This piece holds a music box's crank shaft and the rear of its drum on a metal deck. Origin: middle of the deck plate's underside; x right, y back, z up.

- Deck at z = 4.5. Pegs, 2.5 mm across: (-0.5, 13.2), (10, 13.2). M2 threads: (-9.5, 13.4), (16.7, 12.9).
- Drum axis: x = 10, z = 13.6. Its 90 degree cone, 4 mm wide, needs a seat at y = 15.8; its pilot is 2.2 mm.
- A 9.1 mm wheel on that axis fills y = 10 to 15.6. A 20.6 mm gear lies ahead of y = 9.8.
- Shaft: 2.5 mm, along x at y = 13.8, z = 19.85, laid in from above. Left end at x = -12.3, thrust 55 N leftward. A 4.8 mm worm spans x = 6 to 14. Its 4.2 mm hub faces right at x = 18.85; total float 0.2 mm.
- A 0.8 mm steel cover, its middle raised 1.5 mm to clear the worm, goes over the shaft with three 1.7 mm tapping screws.
- 100,000 a year.

- One nylon (PA6) moulding keeps shaft and drum axis at a fixed distance, which the worm mesh needs. It presses onto the deck's pegs with 0.08 mm of interference, and two M2 screws hold its 2.5 mm foot.
- Two uprights, 27.2 mm apart between centres, have open slots 2.7 mm wide. The shaft drops in, and the cover closes them 0.05 mm above the wire.
- The left stop takes 55 N at 12.9 mm above the foot, about 710 N·mm. Its wall alone, 6.8 x 2.5 mm there, would see about 100 MPa, too much for nylon: moist PA6 yields near 45 MPa. A gusset behind it nearly doubles the depth, to 4.4 mm. It is as wide as the stop, 6.5 mm at the top, because the back edge of one only 1.8 mm wide would still see about 75 MPa. At full width the stress at the foot is 710 / (6.7 x 4.4² / 6), about 33 MPa, and it peaks at about 34 MPa part-way up the slope. The blocked load is still to be tested.
- The stop stands 0.05 mm from the shaft's end and a thrust pad 0.15 mm from the hub, which makes the 0.2 mm float.
- The drum's seat is drilled and countersunk after moulding, in a jig located by the peg holes.
- A boss takes the cover's third screw, and a moulded 2 mm peg locates the cover.

The model, in CadQuery:

```python
"""Bracket. A foot, two uprights for the crank, a boss for the third screw, an end stop, and a wall for the drum's bearing, which is drilled later."""

import math

import cadquery as cq

BED_W = 50.5
DECK = 4.5
BRACKET_SCREWS = [(-9.5, 13.4), (16.7, 12.9)]
DOWELS = [(-0.5, 13.2), (10, 13.2)]
DOWEL_D = 2.5
DOWEL_FIT = 0.08
DRUM_X = 10
DRUM_Z = 13.6
CONE_D = 4
SEAT_BORE = 2.5
MODULE = 0.35
WHEEL_TEETH = 24
WORM_D = 4.8
PAD_X = 19
PAD_W = 4.6
STOP_GAP = 0.05
WIRE = 2.5
SHAFT_X, SHAFT_Y = -12.3, 13.8
SHAFT_Z = DRUM_Z + (WORM_D + MODULE * (WHEEL_TEETH - 2)) / 2
BRIDGE_X, SPAN, UPRIGHT_W, UPRIGHT_D, SCREW_OFF, BRACKET_DRAFT = 9.1, 27.2, 3.8, 10, 3.2, 0.6
UPRIGHT_Z = SHAFT_Z + WIRE / 2 + 0.05
FOOT_T, WALL_T, WALL_Y, WALL_Z, SLOT_W = 2.5, 2.5, 15.8, 17.1, 2.7
STOP_T, STOP_D, STOP_Z, GUSSET_Z, LEDGE_Z = 2.2, 6.5, 21, 17.5, 14.5
PLATE_T = 0.8
RAISE = 1.5
PLATE_PILOT = 1.35
PLATE_PILOT_L = 6.5
FOOT_HOLE = 2.2
PEG_D, PEG_AT = 2, (BRIDGE_X - SPAN / 2, SHAFT_Y + SCREW_OFF)
PLATE_SCREWS = [(BRIDGE_X - SPAN / 2, SHAFT_Y - SCREW_OFF, UPRIGHT_Z), (BRIDGE_X + SPAN / 2, SHAFT_Y - SCREW_OFF, UPRIGHT_Z),
                (16, SHAFT_Y + 3.7, UPRIGHT_Z + RAISE)]
moulded = False

left, right, back = BRIDGE_X - SPAN / 2, BRIDGE_X + SPAN / 2, SHAFT_Y + UPRIGHT_D / 2
stop, front = SHAFT_X - STOP_GAP, SHAFT_Y - STOP_D / 2


def drafted(x, y, width, depth, top, radius=0):
    """A drafted block on the deck; width, depth and corner radius are those of its top."""
    height = top - DECK
    grow = height * math.tan(math.radians(BRACKET_DRAFT))
    profile = cq.Sketch().rect(width + 2 * grow, depth + 2 * grow)
    if radius:
        profile = profile.vertices().fillet(radius + grow).reset()
    return cq.Workplane("XY", origin=(x, y, DECK)).placeSketch(profile).extrude(height, taper=BRACKET_DRAFT)


body = cq.Workplane("XY", origin=(stop - 2 * STOP_T, front, DECK)).box(
    right - stop + 2 * STOP_T, back - front, FOOT_T, centered=False
)
body = body.union(drafted(left, SHAFT_Y, UPRIGHT_W, UPRIGHT_D, UPRIGHT_Z, 1.6))
body = body.union(drafted(right, SHAFT_Y, UPRIGHT_W, UPRIGHT_D, UPRIGHT_Z, 0.6))
# thrust pad
body = body.union(drafted(PAD_X + 0.02 + (right - PAD_X) / 2, SHAFT_Y, right - PAD_X, PAD_W, UPRIGHT_Z))
body = body.union(drafted(BRIDGE_X, WALL_Y + 0.04 + WALL_T / 2, SPAN, WALL_T, WALL_Z))
boss = cq.Solid.makeCone(1.9, 1.7, UPRIGHT_Z + RAISE - DECK, cq.Vector(*PLATE_SCREWS[2][:2], DECK), cq.Vector(0, 0, 1))
body = body.union(cq.Workplane(obj=boss))

# end stop, with a ledge, a gusset and a grease notch
body = body.union(drafted(stop - STOP_T / 2, SHAFT_Y, STOP_T, STOP_D, STOP_Z))
body = body.union(drafted(stop - STOP_T / 2, front, STOP_T - 0.4, 3, LEDGE_Z))
slope = (
    cq.Workplane("XZ", origin=(stop - STOP_T, SHAFT_Y, GUSSET_Z))
    .polyline([(0.2, 1), (-3, -15), (1, -15), (1, 1)])
    .close()
    .extrude(STOP_D, both=True)
)
# as wide as the stop, or its back edge would yield
gusset = drafted(stop - 1.5 * STOP_T, SHAFT_Y, STOP_T, STOP_D, GUSSET_Z).intersect(slope)
body = body.union(gusset)
body = body.cut(cq.Workplane("XY", origin=(stop - STOP_T, SHAFT_Y - 1.4, STOP_Z)).box(STOP_T, 1.4, 1.6))

body = body.union(cq.Workplane("XY", origin=(*PEG_AT, UPRIGHT_Z)).circle(PEG_D / 2).extrude(PLATE_T + 0.5))

# open bearings for the crank
body = body.cut(
    cq.Workplane("YZ", origin=(stop + 1, SHAFT_Y, SHAFT_Z + 2)).slot2D(4 + SLOT_W, SLOT_W, 90).extrude(BED_W)
)

body = body.copyWorkplane(cq.Workplane("XY")).pushPoints(PLATE_SCREWS).hole(PLATE_PILOT, PLATE_PILOT_L)
foot_top = cq.Workplane("XY", origin=(0, 0, DECK + FOOT_T))
body = body.copyWorkplane(foot_top).pushPoints(BRACKET_SCREWS).hole(FOOT_HOLE, FOOT_T)
body = body.copyWorkplane(foot_top).pushPoints(DOWELS).hole(DOWEL_D - DOWEL_FIT, FOOT_T)

# cored from below
core = cq.Solid.makeCone(
    1.4, 1.1, WALL_Z - DECK, cq.Vector((PAD_X + right + UPRIGHT_W / 2) / 2, SHAFT_Y, DECK), cq.Vector(0, 0, 1)
)
body = body.cut(cq.Workplane(obj=core))

if not moulded:
    seat = (
        cq.Workplane("XY", origin=(DRUM_X, WALL_Y, DRUM_Z))
        .polyline([
            (0, -WALL_T),
            (CONE_D / 2, -WALL_T),
            (CONE_D / 2, 0),
            (SEAT_BORE / 2, (CONE_D - SEAT_BORE) / 2),
            (SEAT_BORE / 2, 2 * WALL_T),
            (0, 2 * WALL_T),
        ])
        .close()
        .revolve(360, (0, 0, 0), (0, 1, 0))
    )
    body = body.cut(seat)

result = body
```
